Corner uprights for the control cabinet of a floor-standing cooker: four per machine, 320 a year. I'd like one part for all four corners.

Measure from the lower end. The lid's underside rests on the upright at 1,022.5 mm. Horizontal rails 40 mm wide butt against two adjacent sides and must lie flush with it.

Sheet panels are held by M5 screws on the middle of a face, at 108, 498 and 888, and the lid's rim at 1,009. Depending on the corner, the screws come from the right, from the rear, or both. The inside of the upright can't be reached once the frame is welded.

The most heavily loaded upright carries 2.5 kN down to a levelling foot. The cabinet is hosed from outside every day.

One part for four corners means one drilling pattern that covers every case: four holes on the right face and the same four on the rear face. Some holes stay unused, inside the cabinet or behind the lid's rim. Behind the rim that does no harm. Inside the cabinet it does: the sawn tube is open at its lower end, and hose water that gets into it can come out of these holes on to the controls. There are eight of them per machine. One lies under a sheet that is welded over it; I close the other seven with rubber plugs, for a 7 mm hole in a 2 mm wall. They are pressed in after welding, before the switchgear's mounting plate goes in, as it hides two of the holes. The lower end stays open, so that the tube can drain.

The flush rails set the width, so I take square tube of 40 by 40 in 304, with a 2 mm wall, sawn to 1,022.5. Its section is about 297 mm², so 2.5 kN gives 8 MPa. The wall is chosen for welding and for the screws, not for the load.

A 2 mm wall holds only two and a half threads of M5, and no nut can be held inside. The holes are therefore 7 mm, for blind rivet nuts set from outside. They go through the near wall only and are drilled in a jig, so that panels fit any frame.

The model, in FreeCAD:

```python
"""Post. z = 0 is the floor, and the post's lower end is at z = BASE_Z; x points to the right, y to the rear."""

import FreeCAD as App
import Part
from FreeCAD import Vector

THIN = 1.5
SKIN = 2
RIVET_HOLE = 7  # for rivet nuts M5; holes left open inside the cabinet get rubber plugs
BASE_Z = 72
CABINET_TOP = 1096
POST = 40
PANEL_SCREW_Z = (180, 570, 960)
LID_SCREW_Z = CABINET_TOP - 15
X, Y, Z = Vector(1, 0, 0), Vector(0, 1, 0), Vector(0, 0, 1)


def rounded_bar(w, h, corner, length):
    """An upright bar around the z axis, with its lower end at z = 0."""
    bar = Part.makeBox(w, h, length, Vector(-w / 2, -h / 2, 0))
    upright = [e for e in bar.Edges if abs(e.CenterOfMass.z - length / 2) < 0.01 and e.BoundBox.ZLength > length / 2]
    return bar.makeFillet(corner, upright)


def box_tube(w, h, wall, length, corner=None):
    corner = corner or 1.5 * wall
    outside = rounded_bar(w, h, corner, length)
    inside = rounded_bar(w - 2 * wall, h - 2 * wall, corner - wall, length)
    return outside.cut(inside)


def drill(shape, places, d, deep):
    """Holes that go down from each place, given as its origin and its outward way."""
    return shape.cut([Part.makeCylinder(d / 2, deep, origin, z * -1) for origin, z in places])


post = box_tube(POST, POST, SKIN, CABINET_TOP - THIN - BASE_Z).translated(Z * BASE_Z)
post = drill(post, [(face * (POST / 2) + Z * z, face) for face in (X, Y) for z in (*PANEL_SCREW_Z, LID_SCREW_Z)], RIVET_HOLE, SKIN)

result = post
Part.show(result)
```
